Inside a robot's wrist, a short shaft takes power from a belt pulley to a mitre gear. Starting from the gear-side face of the first bearing and counting toward the pulley, two 15 x 32 x 9 ball bearings occupy 0 to 9 and 17 to 26 mm; the pulley, bore 14 with a 5 mm keyway, sits from 31 to 53 with the belt's middle at 46; the gear, with the same bore and keyway, sits from -25 to -9; and a 15 mm lip seal between -8 and -1 holds back the gear's grease. It carries 3.9 N m and a belt pull of about 300 N at up to 5,200 rpm, and 200 are made a year.

The seal sets the standard: at 5,200 rpm its lip runs at π × 15 mm × 87 per second = 4.1 m/s, which would wear a groove in soft steel. I turn the shaft from tempered 42CrMo4, induction harden the lip's track, and grind it in one holding with both bearing seats, so that all three run true.

The diameters step so that everything slides on from its own end. Both ends are just under 14 mm, the track is 14.96, and the bearing seats are 15.01 for a press fit. The first bearing therefore passes over the track without scratching it. An 18 mm collar, 8 mm long, spaces the two bearings.

Strength is no worry: at the inner end of the pulley's keyseat, 300 N × 14 mm is 4.2 N m, about 23 MPa with a third taken off the section for the key. Two keyseats, each for a 5 x 5 x 16 key, are milled 3 mm deep on the same side.

CAD program (build123d, mm):

```python
"""Bevel shaft. z runs toward the pulley; the first bearing's gear-side face, from which the brief counts, is at z = 3."""

import math
from typing import NamedTuple
from build123d import *

STOCK = 3  # metal over a keyseat's floor; the cut reaches 0.5 higher
WAYS = {"+X": (1, 0, 0), "-X": (-1, 0, 0), "+Y": (0, 1, 0), "-Y": (0, -1, 0), "+Z": (0, 0, 1), "-Z": (0, 0, -1)}
CUT = Mode.SUBTRACT


def point(way, level, spot=(0, 0)):
    """A spot on the face that looks along way: (x, y) on a Z face, (x, z) on a Y face, (y, z) on an X face."""
    place = list(spot[:2])
    place.insert("XYZ".index(way[1]), level)
    return Vector(*place)


def seat(way, level, spot=(0, 0), turn=0):
    """A place on such a face, with its z pointing out."""
    return Location(Plane(point(way, level, spot), x_dir=(0, 1, 0) if way[1] == "X" else (1, 0, 0), z_dir=WAYS[way])) * Rot(0, 0, turn)


def oblong(a0, a1, b0, b1, r=0):
    return [(a0, b0, r), (a1, b0, r), (a1, b1, r), (a0, b1, r)]


def corners(points, inset=0):
    """An outline (a, b, corner radius) moved in by inset, anticlockwise: the start, middle, end and centre of each corner."""
    points = [(*p, 0)[:3] for p in points]
    if sum(p[0] * q[1] - q[0] * p[1] for p, q in zip(points, points[1:] + points[:1])) < 0:
        points = points[::-1]
    out = []
    for before, here, after in zip(points[-1:] + points[:-1], points, points[1:] + points[:1]):
        u, v = (Vector(here[:2]) - Vector(before[:2])).normalized(), (Vector(after[:2]) - Vector(here[:2])).normalized()
        left_u, left_v, hand = Vector(-u.Y, u.X), Vector(-v.Y, v.X), math.copysign(1, u.cross(v).Z)
        r = max(here[2] - hand * inset, 0) * hand
        centre = Vector(here[:2]) + (left_u + left_v) * ((inset + r) / (1 + u.dot(v)))
        out.append((centre - left_u * r, centre - (left_u + left_v).normalized() * r, centre - left_v * r, centre))
    return out


def outline(points, inset=0):
    bends, edges = corners(points, inset), []
    if all((b[3] - bends[0][3]).length < 1e-6 for b in bends):
        return Face(Wire.make_circle((bends[0][0] - bends[0][3]).length, Plane(bends[0][3])))
    for (start, middle, end, _), following in zip(bends, bends[1:] + bends[:1]):
        if (end - start).length > 1e-6:
            edges.append(Edge.make_three_point_arc(start, middle, end))
        if (following[0] - end).length > 1e-6:
            edges.append(Edge.make_line(end, following[0]))
    return Face(Wire(edges))


def pad(points, start, end, axis="Z", draft=0, edge=0, inset=0):
    """An outline extruded along an axis, narrowing by the draft, with its far edge rounded."""
    way, height = "+-"[end < start] + axis, abs(end - start)
    plane = Plane(seat(way, start))
    flat = [(*tuple(plane.to_local_coords(point(way, start, p)))[:2], *p[2:]) for p in points]
    with BuildPart() as feature:
        extrude(outline(flat, inset), height, dir=(0, 0, 1), taper=draft)
        if edge:
            fillet(feature.faces().sort_by(Axis.Z)[-1].edges(), edge)
    return feature.solid().moved(plane.location)


def turned(profile, axis="Z", at=(0, 0)):
    """A profile (radius, place along the axis, corner radius) revolved."""
    with BuildPart() as feature:
        revolve(Plane.XZ * outline(profile), Axis.Z)
    return feature.solid().moved(seat("+" + axis, 0, at))


class Flat(NamedTuple):
    """A milled face: what stands over level inside the outline comes off."""
    way: str
    level: float
    points: list
    stock: float = STOCK

    def solids(self):
        return [pad(self.points, self.level, self.level + sum(WAYS[self.way]) * (self.stock + 0.5), self.way[1])]


def cutters(features):
    return [solid for feature in features.values() for solid in feature.solids()]


KEY_TOP = {22: 13.5, 14: 9}  # ISO 773 keys: from the shaft's axis to the key's back
SHAFT_BEARINGS = (3, 20)
BEVEL_SHAFT = [(0, -26), (6.4, -26), (6.99, -25.4), (6.99, -6), (7.48, -4.8), (7.48, 1), (7.505, 2), (7.505, SHAFT_BEARINGS[0] + 9), (9, SHAFT_BEARINGS[0] + 9),
               (9, SHAFT_BEARINGS[1]), (7.505, SHAFT_BEARINGS[1]), (7.505, 33.5), (6.99, 34), (6.99, 55.4), (6.4, 56), (0, 56)]  # the bearing passes clear over the seal's track, which is hardened and plunge ground
SHAFT_KEYS, KEY_L = (-15.5, 43), 16
BEVEL_SHAFT_CUTS = {f"keyseat {k + 1}": Flat("+X", KEY_TOP[14] - 5, oblong(-2.5, 2.5, z - KEY_L / 2, z + KEY_L / 2, 2.5)) for k, z in enumerate(SHAFT_KEYS)}
profile = BEVEL_SHAFT
cuts = BEVEL_SHAFT_CUTS
less = ()

with BuildPart() as piece:
    add(turned(profile))
    if cuts:
        add([*cutters(cuts), *less], mode=CUT)

result = piece.part
```
